- Catches a server bezel's left end behind the server's ear. 100,000 a year.
- Datum: bezel's left end, bottom edge, server's face (x, y, z in mm).
- The ear's retaining edge faces back at z = 10. The bolt must reach 4 past x = 0 and give way when the ear is pushed onto it from behind.
- Exit: window 7.4 wide at y = 20.5, z = 2.6 to 9.9; the wall's inside is at x = 2.
- Track: plate at z = 7.1, cut away behind the window. A frame rib at x = 13.3 to 14.6, y over 24.5, z = 9.8 can hold it down.
- Drive: 3.6 mm knob at x = 11, y = 16.6, moving 4.9 to the right, z = 7.3 to 10.3. It swings on a rocker's 7.5 mm arm, pivoted at x = 14.5, y = 10.
- Lock: a cam's tip at x = 15.1, y = 17.3, z = 14.
- Return: coil spring, 3.6 inside, seated at x = 39 with a 2.2 guide notch.
- Loads: 170 N backward on the nose; 107 N from knob to cam.

One small piece has a ramp, a notch, a tail and a stem, all open along one pull. That's a zinc die casting, tumbled and plated with black nickel.

- **Nose:** 7 mm wide, reaching 4 mm. Its front is square to hold; its back is a ramp 33° off the closing direction, so a push drives the bolt in.
- **Pull:** two 2.3 mm fins under the nose stand on the window's sill, and the rib holds the deck's inner end. With the pull at mid-reach, the section at the sill sees about 15 MPa, and the bare deck behind the fins about 60. A shallow heel lifts the nose onto the sill as it returns.
- **Deck:** 2.4 mm thick, with a 3.8 mm notch for the knob. Its shoulder stops on the end wall.
- **Tail:** 2 mm thick and 6.3 mm high, to meet the cam. The cam presses beside the notch, so only the 4.3 mm of width beyond it stands on solid deck. 107 N × 4.3 mm over that width gives about 160 MPa; zinc yields near 200, so it holds, with little to spare.
- **Stem:** 2 × 3 mm, it carries the spring and runs in the notch, which keeps the bolt straight.

The part in FreeCAD (millimetres):

```python
"""Latch bolt. A deck with a ramped nose, a notch for the rocker, a tail for the lock's cam and a stem for the spring.
x and y are the brief's; z = 0 is the deck's top, at the brief's z = 9.7."""

from math import cos, radians, sqrt, tan

import FreeCAD as App
import Part
from FreeCAD import Vector

HEIGHT = 41
DRAFT = 0.75
CORE_DRAFT = 1.5
CATCH = 4
PLAY, FIT = 0.2, 0.1  # a side
PIVOT = (14.5, 10)
KNOB_D = 3.6
ARM = 7.5
ARM_LEAN = 28
BOLT_X, BOLT_Y, DECK_Y, DECK_T, TAIL_T, TAIL_H = 2, 20.5, (15.6, 26), 2.4, 2, 6.3
NOSE_W = 7
NOSE_H = 7
NOSE_RAMP = 33
HEEL_L = 1.1
HEEL_H = 0.35
FIN_T = 2.3
FIN_END = 4
STEM_W = 2
STEM_H = 3
STEM_END = 45.5
THROW_KNOB_X = PIVOT[0] + ARM * cos(radians(90 + ARM_LEAN))
TAIL_X = THROW_KNOB_X + KNOB_D / 2 + FIT + TAIL_T


def lean(height, angle):
    return height * tan(radians(angle))


def about(middle, width):
    return middle - width / 2, middle + width / 2


def patch(xs, ys):
    """A rectangle between two x and two y."""
    return [(xs[0], ys[0]), (xs[1], ys[0]), (xs[1], ys[1]), (xs[0], ys[1])]


def outline(points, radii, z, inset):
    """A counter-clockwise, right-angled outline at z, with its sides moved in by inset."""
    corners = [Vector(x, y, z) for x, y in points]
    ends = []
    for i, corner in enumerate(corners):
        u = (corner - corners[i - 1]).normalize()
        v = (corners((i + 1) % len(corners)) if callable(corners) else corners[(i + 1) % len(corners)]) - corner
        v.normalize()
        turn = u.cross(v).z  # 1 at an outer corner, -1 at an inner one
        p = corner + (v - u) * (inset * turn)
        r = radii[i] - inset * turn if radii[i] else 0
        ends.append((p - u * r, p + (v - u) * (r * (1 - sqrt(0.5))), p + v * r, r))
    edges = []
    for i, (start, middle, end, r) in enumerate(ends):
        if r:
            edges.append(Part.Arc(start, middle, end).toShape())
        edges.append(Part.LineSegment(end, ends[(i + 1) % len(ends)][0]).toShape())
    return Part.Wire(edges)


def drafted(points, z, height, draft, radii=(0, 0, 0, 0)):
    """A solid from z to z + height that narrows by the draft."""
    foot = outline(points, radii, z, 0)
    end = outline(points, radii, z + height, lean(abs(height), draft))
    return Part.makeLoft([foot, end], True, True)


nose, notch = about(BOLT_Y, NOSE_W), about(THROW_KNOB_X, KNOB_D + 2 * FIT)
notch_end = PIVOT[1] + ARM + KNOB_D / 2 + 2 * PLAY
heel = HEEL_H - NOSE_H

# its shoulder meets the end wall
plan = [
    (BOLT_X, nose[0]),
    (notch[0] - TAIL_T, nose[0]),
    (notch[0] - TAIL_T, DECK_Y[0]),
    (notch[0], DECK_Y[0]),
    (notch[0], notch_end),
    (notch[1], notch_end),
    (notch[1], DECK_Y[0]),
    (TAIL_X, DECK_Y[0]),
    (TAIL_X, DECK_Y[1]),
    (BOLT_X, DECK_Y[1]),
]
deck = drafted(plan, 0, -DECK_T, DRAFT, [0] + [0.5] * 8 + [0])

# two fins carry the ramp and stand on the window's sill
fins = drafted(patch((-CATCH, FIN_END), nose), 0, -NOSE_H, DRAFT)
core = drafted(
    patch((-2 * CATCH, 2 * FIN_END), about(BOLT_Y, NOSE_W - 2 * FIN_T)), -DECK_T, -NOSE_H, -CORE_DRAFT
)

# a shallow heel lifts the nose onto the sill
ramp = Part.Face(Part.makePolygon([
    Vector(-lean(NOSE_H, NOSE_RAMP), 0, heel + NOSE_H),
    Vector(-2 * CATCH, 0, -NOSE_H),
    Vector(HEEL_L, 0, -NOSE_H),
    Vector(0, 0, heel),
    Vector(-lean(NOSE_H, NOSE_RAMP), 0, heel + NOSE_H),
])).extrude(Vector(0, HEIGHT, 0))

tail = drafted(patch((notch[1], TAIL_X), (DECK_Y[0], nose[1])), 0, TAIL_H, DRAFT, (0.5, 0.5, 0, 0))

stem_start = TAIL_X - TAIL_T / 2
stem = Part.makeBox(
    STEM_END - stem_start, STEM_W, STEM_H, Vector(stem_start, BOLT_Y - STEM_W / 2, -STEM_H / 2)
)
stem = stem.makeFillet(0.6, [e for e in stem.Edges if e.BoundBox.XLength > STEM_H])
tip = max(stem.Faces, key=lambda face: face.CenterOfMass.x)
stem = stem.makeChamfer(0.4, tip.Edges)

result = deck.fuse(fins).cut(core).cut(ramp).fuse(tail).fuse(stem).removeSplitter()
Part.show(result)
```
